At the back of a robot's base, all supplies enter through one panel, 3,000 a year, within reach of boots, pallets and oil. It closes a 256 × 132 mm opening in a flat face about 200 mm high, 323 mm wide at its foot and 305 mm at its top, with four M6 threads at 280 × 156 mm round the same centre. It carries two heavy connectors (cut-out 35 × 112 mm, M4 screws at 32 × 130 mm, levers 57 mm wide), a 16 mm air fitting with a 24 mm nut, an M6 earth screw, and a battery holder 78 mm square with M4 screws 94 mm apart, whose lead passes to a small board behind it on four clinched standoffs at 60 × 36 mm.

Plug forces and kicks call for a stout flat plate, and the small screws need threads without loose nuts behind. S235 of 6 mm gives both: an M4 gets more than eight turns in it. The outline, the windows, the panel's own screw holes and the lead hole are laser-cut; the other holes are drilled, and tapped where they take a screw.

At 300 × 176 mm the panel laps the opening by 22 mm all round. The layout runs in one row:

- the two connector windows stand 75 mm apart, which leaves 18 mm between the levers for fingers;
- the air hole and the earth thread share the next column, 35 mm either side of the middle;
- the battery holder sits at the other end, with an 8 mm hole for its lead. The standoff holes lie under it, so cells and board share one area.

The plate is powder-coated, with the earth point masked to stay bare.

The part in FreeCAD (millimetres):

```python
"""Connector panel. The origin is the middle of the face that lies on the base; on the robot +z points outward and +y down."""

import FreeCAD as App
import Part
from FreeCAD import Vector

CLEARANCE = {3: 3.4, 4: 4.5, 5: 5.5, 6: 6.6, 8: 9, 10: 11, 12: 13.5, 16: 17.5}


def corners(width, height, u=0, v=0):
    return tuple((u + i * width / 2, v + j * height / 2) for i, j in ((1, 1), (-1, 1), (-1, -1), (1, -1)))


def oblong(width, height, radius, z, thick, u=0, v=0):
    box = Part.makeBox(width, height, thick, Vector(u - width / 2, v - height / 2, z))
    return box.makeFillet(radius, [e for e in box.Edges if e.BoundBox.ZLength > thick / 2])


def drill(points, d):
    return [Part.makeCylinder(d / 2, PANEL_THICK + 2, Vector(u, v, -1)) for u, v in points]


PANEL_SIZE = (300, 176)
PANEL_THICK = 6
PANEL_SCREWS = corners(280, 156)

PLATE_CORNER, WINDOW_CORNER = 8, 3
SOCKET_U, SOCKET_WINDOW, SOCKET_SCREWS = (-102, -27), (35, 112), corners(32, 130)  # Han 24 B panel cut-out
BATTERY_U = 85
BATTERY_SCREWS = ((0, -47), (0, 47))
BATTERY_LEAD = (0, 32)
BOARD_HOLES = corners(60, 36)
AIR_INLET = (24, 35)
EARTH = (24, -35)

panel = oblong(*PANEL_SIZE, PLATE_CORNER, 0, PANEL_THICK)

tools = [oblong(*SOCKET_WINDOW, WINDOW_CORNER, -1, PANEL_THICK + 2, u) for u in SOCKET_U]
tools += drill(PANEL_SCREWS, CLEARANCE[6])
tools += drill([(BATTERY_U + BATTERY_LEAD[0], BATTERY_LEAD[1])], 8)
tools += drill([(u + a, b) for u in SOCKET_U for a, b in SOCKET_SCREWS], 4)  # socket screws
tools += drill([(BATTERY_U + u, v) for u, v in BATTERY_SCREWS], 4)  # battery box screws
tools += drill([EARTH], 6)  # earth screw
tools += drill([(BATTERY_U + u, v) for u, v in BOARD_HOLES], 4.2)  # standoffs
tools += drill([AIR_INLET], 16.5)  # air inlet

result = panel.cut(tools)
Part.show(result)
```
